The upper half of a classroom drone's battery case. It shuts in a lithium pouch cell for good, and must stop pupils from inserting the battery upside down.

Heights are from the rim of the lower half, lengths from its nose.
- Lower half: flame-retardant PC-ABS, 26.2 mm wide and 61.4 mm long, narrowing to 16.4 mm at the nose and 18.6 mm at the tail; walls 0.95 mm. Each side has a notch for the bay's latch, 0.6 mm deep and 27.4 mm from the nose; the floor has three windows, 18 by 8.5 mm, under the cell.
- Cell: its top is 0.6 mm below the rim, and it needs that room to swell.
- Contact board in the nose: its top is 6.0 mm below the rim. It lies loose, and two springs push it up with 2 N each, 4.8 mm from the nose and 4.1 mm either side of the centreline.
- Drone's bay: sill 7.8 mm below the rim, roof 1.15 mm above it. Two ribs, 4.9 mm from the nose, come down from the roof to 0.97 mm above the rim and keep the nose down. A gate in the roof, 6 mm wide on the centreline, rises to 2.35 mm.
- The battery slides in nose first.
- Volume: 50,000 a year.

Welding is the surest way to close a cell in for good, and it wants the same plastic on both sides: flame-retardant PC-ABS, injection moulded. A ridge 0.5 mm wide and 0.3 mm high runs round the rim and melts first under ultrasound. Two lips, 1.2 mm deep, at nose and tail locate the lid before the weld.

The plate is 0.95 mm thick, which leaves 0.2 mm under the bay's roof but only 0.02 mm under its two ribs, so the weld must close fully. Its underside is level with the rim, so the cell keeps its 0.6 mm.

Two posts, 6 mm long and tapering from 1.5 to 1.3 mm, hold the contact board down close to where the springs push.

A fin, 1 mm wide and 1.1 mm high, stands on the nose and passes through the gate. Upside down, it would hang below the battery, where the bay has only 0.25 mm to spare, so it hits the sill. The nose edge is ramped to lead in.

The plate is closed over the cell at its full 0.95 mm. Three windows, 18 by 8.5 mm, would save about 0.5 g, but they would lay the cell bare: a pupil's pencil could pierce the pouch and set it alight. The three in the lower half's floor still leave it open to that from below. The lower half's designer is asked to close them at the floor's full 0.95 mm, for another 0.5 g, before any battery is made.

The part in FreeCAD (millimetres):

```python
"""Battery lid. Upper half of the pack, located by two lips and welded on; two posts hold the contact board (pad board in the code) down, close to where the springs push. The ridge all round directs the weld's energy, and melts into the lower half's rim. That rim is at z = 20.85 and the nose at y = -27.5; z points up, and y toward the tail."""

import math
import FreeCAD as App
import Part
from FreeCAD import Vector

BOARD_T = 0.8
PACK_Z0 = 13.1
PACK_Z1 = 21.8
PACK_WALL = 0.95
PACK_X = 13.1
PACK_FLOOR = PACK_Z0 + PACK_WALL
PACK_SEAM = PACK_Z1 - PACK_WALL
PACK_NOSE_X, PACK_NOSE_Y, PACK_GRIP_X, NOTCH_DEPTH = 8.2, -27.5, 9.3, 0.6  # nose and notch
NOTCH = [(PACK_X, -0.1 - NOTCH_DEPTH, 0.3), (PACK_X - NOTCH_DEPTH, -0.1, 0.2), (PACK_X - NOTCH_DEPTH, 0.4, 0.2), (PACK_X, 0.4 + 2 * NOTCH_DEPTH, 0.3)]
PACK = [(PACK_NOSE_X, PACK_NOSE_Y, 1.5), (PACK_NOSE_X, -20.3, 1), (PACK_X, -17.3, 1.5), *NOTCH, (PACK_X, 25, 1.2), (PACK_GRIP_X, 25, 0.5), (PACK_GRIP_X, 32.6, 1.5), (0, 34.6, 30)]
FIN = (1, 8, 1.1)
LID_LEAD_IN = (0.9, 0.45)
WELD_RIDGE = (0.5, 0.3)
PAD_BOARD = (14.2, 8.6)
PAD_BOARD_PLAY = 0.1
PAD_BOARD_Y = PACK_NOSE_Y + PACK_WALL + 0.05 + PAD_BOARD_PLAY + PAD_BOARD[1] / 2
PAD_POST = (5.7, -1.4)


def both_sides(half):
    """A whole plan from its left half."""
    return [*half, *((-x, y, r) for x, y, r in reversed(half) if x)]


def corners(plan):
    """Each corner with the directions of the sides that meet in it, and its turn."""
    for k, (x, y, r) in enumerate(plan):
        here = Vector(x, y, 0)
        come = (here - Vector(*plan[k - 1][:2], 0)).normalize()
        go = (Vector(*plan[(k + 1) % len(plan)][:2], 0) - here).normalize()
        yield here, r, come, go, math.atan2(come.cross(go).z, come.dot(go))


def inset(plan, by):
    """The plan with every side moved inward."""
    out = []
    for here, r, come, go, turn in corners(plan):
        point = here + Vector(0, 0, 1).cross(come + go).normalize() * (by / math.cos(turn / 2))
        out.append((point.x, point.y, max(r - by * math.copysign(1, turn), 0.3)))
    return out


def outline(plan, z):
    """The closed outline of a plan, with its corners rounded."""
    arcs, up = [], Vector(0, 0, z)
    for here, r, come, go, turn in corners(plan):
        run, sag = r * math.tan(abs(turn) / 2), r / math.cos(turn / 2) - r
        arcs.append((here + up - come * run, here + up + (go - come).normalize() * sag, here + up + go * run))
    edges = []
    for arc, following in zip(arcs, arcs[1:] + arcs[:1]):
        edges.append(Part.Arc(*arc).toShape())
        edges.append(Part.LineSegment(arc[2], following[0]).toShape())
    return Part.Wire(edges)


def rectangle(w, l, r, x, y):
    return [(x + sx * w / 2, y + sy * l / 2, r) for sx, sy in ((1, -1), (1, 1), (-1, 1), (-1, -1))]


def prism(plan, z0, z1, draft):
    """A plan drawn from z0 to z1, narrowing by the draft angle."""
    narrowed = inset(plan, abs(z1 - z0) * math.tan(math.radians(draft)))
    return Part.makeLoft([outline(plan, z0), outline(narrowed, z1)], True, True)


def post(x, y, z0, z1, d0, d1):
    """A round post, d0 across at z0 and d1 at z1."""
    return Part.makeCone(d0 / 2, d1 / 2, abs(z1 - z0), Vector(x, y, z0), Vector(0, 0, math.copysign(1, z1 - z0)))


def pack_outline(z, shrink=0, back=0):
    """The pack's plan at a height; back draws its nose and shoulders rearward, for a lead-in."""
    return outline(inset(both_sides([(x, y + back * (y < NOTCH[0][1]), r) for x, y, r in PACK]), shrink), z)


(run, rise), (base, height) = LID_LEAD_IN, WELD_RIDGE

# the plate is closed, so that no pencil can reach the pouch cell from above
plate = Part.makeLoft([pack_outline(PACK_SEAM), pack_outline(PACK_Z1 - rise, 0.02), pack_outline(PACK_Z1, 0.05, run)], True, True)
fin = prism(rectangle(*FIN[:2], 0.4, 0, PACK_NOSE_Y + 0.3 + FIN[1] / 2), PACK_Z1 - rise, PACK_Z1 + FIN[2], 2)
lips = [
    prism(rectangle(2 * (half - PACK_WALL - 0.1), 1.1, 0.5, 0, y), PACK_SEAM, PACK_SEAM - 1.2, 3)
    for half, y in ((PACK_NOSE_X, PACK_NOSE_Y + PACK_WALL + 0.65), (PACK_GRIP_X, 31.1))
]
posts = [post(side * PAD_POST[0], PAD_BOARD_Y + PAD_POST[1], PACK_SEAM, PACK_FLOOR + BOARD_T, 1.5, 1.3) for side in (1, -1)]
outer, inner = (
    Part.makeLoft([pack_outline(PACK_SEAM, (PACK_WALL + way * base) / 2), pack_outline(PACK_SEAM - height, PACK_WALL / 2 + way * 0.03)], True, True)
    for way in (-1, 1)
)
ridge = outer.cut(inner)

result = plate.multiFuse([fin, *lips, *posts, ridge]).removeSplitter()
Part.show(result)
```
